Three thin leads bring the position signal out of a cryogenic stage. I need the insulating housing for the plug at their end, 300 a year.

Sizes are in mm from the middle pin's axis.

- Socket: shroud 9.3 × 2.8 inside, centred, for three pins in a row at 2.54 pitch. Looking into the socket with the row level, the top left corner is filled at 45°, 1 mm along each side, so the plug enters one way only.
- Pins: shank 0.76 in diameter and 6.5 long, with 3 out at the front. Behind it is a solder cup, 1 in diameter and 1.5 long, whose shoulder must seat.
- Leads: AWG36, soldered into the cups before the pins are potted with epoxy. Cover the joints and relieve the wires where they enter.

Pulling the plug out of its socket drags the pins forward. It works in vacuum, from 1 K to 127 °C, and is baked at 120 °C.

PEEK insulates the pins, outgasses little and stands both the cold and the bake. At 300 a year a mould would not pay, so the housing is milled.

It is 6 long. A well 2.5 deep at the back leaves 3.5 for the shanks, so 3 of each pin stands out. The holes are 0.8, a stock drill size, which leaves 0.02 round each shank for epoxy. The cup's shoulder is wider than the hole, so unplugging cannot pull a pin through.

The three cups fill 1.5 of the well's depth, and the last 1 mm is potted round the wires, so they do not bend at the solder. The well is 1.5 wide, 0.25 clear of the cups on each side.

The body is 9.08 × 2.6: 0.1 clear of the shroud, with walls of 0.55 beside the well. One corner is cut by 1 mm to match the shroud; the other three are rounded to 0.3.

The part in build123d (millimetres):

```python
"""Sensor plug."""

from build123d import *

SENSOR_PINS = (3, 2.54)
PLUG_L, PLUG_T, PLUG_R, PLUG_END, PLUG_HOLE = 6, 2.6, 0.3, 2, 0.8
PLUG_KEY = 1  # a cut corner lets a plug in one way round only
WELL_W, WELL_DEPTH = 1.5, 2.5  # the cups lie potted in a well, which covers them and relieves the wires


def plug_housing(pins, pitch):
    """The pins lie along z."""
    with BuildPart() as housing:
        with BuildSketch() as outline:
            Rectangle((pins - 1) * pitch + 2 * PLUG_END, PLUG_T)
            fillet([v for v in outline.vertices() if min(v.X, v.Y) < 0], PLUG_R)
            chamfer([v for v in outline.vertices() if min(v.X, v.Y) > 0], PLUG_KEY)
            with GridLocations(pitch, 0, pins, 1):
                Circle(PLUG_HOLE / 2, mode=Mode.SUBTRACT)
        extrude(amount=PLUG_L)
        with BuildSketch():
            SlotCenterToCenter((pins - 1) * pitch, WELL_W)
        extrude(amount=WELL_DEPTH, mode=Mode.SUBTRACT)
    return housing.part


result = plug_housing(*SENSOR_PINS)
```
